- Holds one end of a laser crystal in line, keeps water off its end face and lets the beam out. 400 a year.
- Datum: the outer face of the end block, with distances inward.
- Crystal: 4 f7; its end face is at 34, give or take 0.35. Lamp light reaches it only beyond 41.
- Block: an 8.4 mm way, with an O-ring 7.5 x 2 in the first 2.7 mm. Further in, a quartz tube with a bore of 10 surrounds the part.
- Outside the datum: a plate 6 thick with a 6.6 mm hole keeps the part in. The part's end must be flush with the plate and take a screwed-in aperture, M5 x 0.5, with 5 mm of thread length.
- An O-ring 3.8 x 1 seals the crystal.
- Deionised water at 2 bar.

Deionised water and a close fit on a 4 mm crystal point to stainless steel. I turn the sleeve from 304 and passivate it.

It is 41 mm long inside the datum, so it covers exactly the 7 mm of crystal that gets no light. The seat is bored 4 H7, which leaves 0.010 to 0.034 mm of play and keeps sleeve and crystal in line. It is 7.35 mm deep, for the crystal's length tolerance, and ends at a 3.6 mm land. The O-ring's groove, 5.6 in diameter, lies 2.5 mm behind the mouth. From the land outward the way opens to 4.5 mm.

The outside is 7.938 mm (5/16 inch), free in the 8.4 mm way, so the sleeve floats in its O-ring. Water pushes it out with 0.2 x (49.5 - 12.6) = 7.4 N, as the crystal's end is dry. A shoulder takes this against the plate, and a 6.4 mm neck, 6 long, passes through the hole. The M5 thread runs the neck's full length and leaves 0.7 mm of wall.

CAD program (CadQuery, mm):

```python
"""Crystal sleeve."""

import cadquery as cq

BODY_L = 146
BLOCK_T = 26
GLAND_T = 6
CRYSTAL_D, CRYSTAL_L, CRYSTAL_GRIP, END_PLAY = 4, 130, 7, 0.35
GLAND_Y = BODY_L / 2 + BLOCK_T
SLEEVE_D, SLEEVE_NECK, SLEEVE_L = 7.938, 6.4, GLAND_Y - CRYSTAL_L / 2 + CRYSTAL_GRIP
SLEEVE_BORES, SLEEVE_GROOVE = (4.5, 3.6, CRYSTAL_D), (5.6, 1.5, 2.5)  # beam way, land, crystal seat; groove for an O-ring 3.8 x 1
SLEEVE_EDGE = 0.3
APERTURE_M = 5
APERTURE_L = 5

way, land, seat = SLEEVE_BORES
groove_d, groove_w, groove_in = SLEEVE_GROOVE
sleeve = (
    cq.Workplane("XY")
    .circle(SLEEVE_D / 2)
    .extrude(SLEEVE_L)
    .edges("%CIRCLE")
    .chamfer(SLEEVE_EDGE)
    .faces("<Z")
    .workplane()
    .circle(SLEEVE_NECK / 2)
    .extrude(GLAND_T)
    .faces("<Z")
    .workplane()
    .hole(land)
    .faces("<Z")
    .workplane()
    .hole(way, GLAND_T + SLEEVE_L - 2 * CRYSTAL_GRIP)
    .faces("<Z")
    .workplane()
    .hole(APERTURE_M, APERTURE_L + 1)  # M5 x 0.5
    .faces(">Z")
    .workplane()
    .cskHole(seat, seat + 2 * SLEEVE_EDGE, 90, CRYSTAL_GRIP + END_PLAY)
    .faces(">Z")
    .workplane(offset=-groove_in)
    .circle(groove_d / 2)
    .cutBlind(-groove_w)
)

result = sleeve
```
